- Carries a safety controller and a circuit board above a front caster of a mobile robot; 60 a year, dry indoor use.
- Datum: the caster's swivel axis, x outward to the robot's side, y towards its front, in mm.
- It lies on a steel bridge 156 wide (x ±78). Four M8 caster screws come down through it on a 64 square, with 14 diameter heads.
- Controller: 92 x 46 case, M4 ears 104 apart lengthwise, 114 overall; 0.34 kg.
- Board: 64 x 94, M3 standoffs at 56 x 86.
- Neighbours: battery strap's foot at x = -45, side rail at x = 121, cable bridge at y = -68. The shell's inner corner has a radius of 68 about (60, 2).

Both units have to clear the caster screws, and the plate has to clear the shell's corner. I use a flat 6 mm plate of 6061, 152 x 125 mm, laser-cut and tapped. The caster's own screws clamp it to the bridge, so it needs no others.

The controller stands lengthwise between the screw heads, 2 mm clear of them on each side. The board goes outboard, centred at x = 73, also 2 mm from the heads. This takes the plate 32 mm past the bridge, which 6 mm carries easily for such light units.

A square outer corner at (110, 60) would lie 77 mm from the shell corner's centre, outside its 68 mm radius. Rounding it to 45 mm leaves about 9 mm. M4 and M3 threads go right through the plate, so no loose nuts are needed underneath.

The part in CadQuery (millimetres):

```python
"""Control tray."""

import cadquery as cq

CASTER_SCREWS = 64
TRAY_T, TRAY_X, TRAY_Y, TRAY_CORNER = 6, (-42, 110), (-65, 60), 45
SAFETY_AT = (0, -3)
SAFETY_EARS = 104
BOARD_AT = (73, -14)
BOARD_HOLES = (56, 86)
CLEAR = {3: 3.4, 4: 4.5, 5: 5.5, 6: 6.6, 8: 9, 10: 11}
SIDES = (-1, 1)
CORNERS = [(-1, -1), (1, -1), (-1, 1), (1, 1)]


def grid(dx, dy):
    return [(sx * dx / 2, sy * dy / 2) for sx, sy in CORNERS]


def pair(at, dx=0, dy=0):
    return [(at[0] + side * dx / 2, at[1] + side * dy / 2) for side in SIDES]


def about(centres, points):
    return [(cx + x, cy + y) for cx, cy in centres for x, y in points]


CONTROL_TRAY_SCREWS, STANDOFFS_AT = pair(SAFETY_AT, dy=SAFETY_EARS), about([BOARD_AT], grid(*BOARD_HOLES))
tapped = {4: CONTROL_TRAY_SCREWS, 3: STANDOFFS_AT}

tray = (
    cq.Workplane("XY", origin=(TRAY_X[0], TRAY_Y[0], 0))
    .box(TRAY_X[1] - TRAY_X[0], TRAY_Y[1] - TRAY_Y[0], TRAY_T, centered=(False, False, True))
    .edges("|Z and (not (>X and >Y))")
    .fillet(5)
    .edges("|Z and >X and >Y")
    .fillet(TRAY_CORNER)
)
for d, points in {CLEAR[8]: grid(CASTER_SCREWS, CASTER_SCREWS), **tapped}.items():
    tray = tray.faces(">Z").workplane(origin=(0, 0, 0)).pushPoints(points).hole(d)

result = tray
```
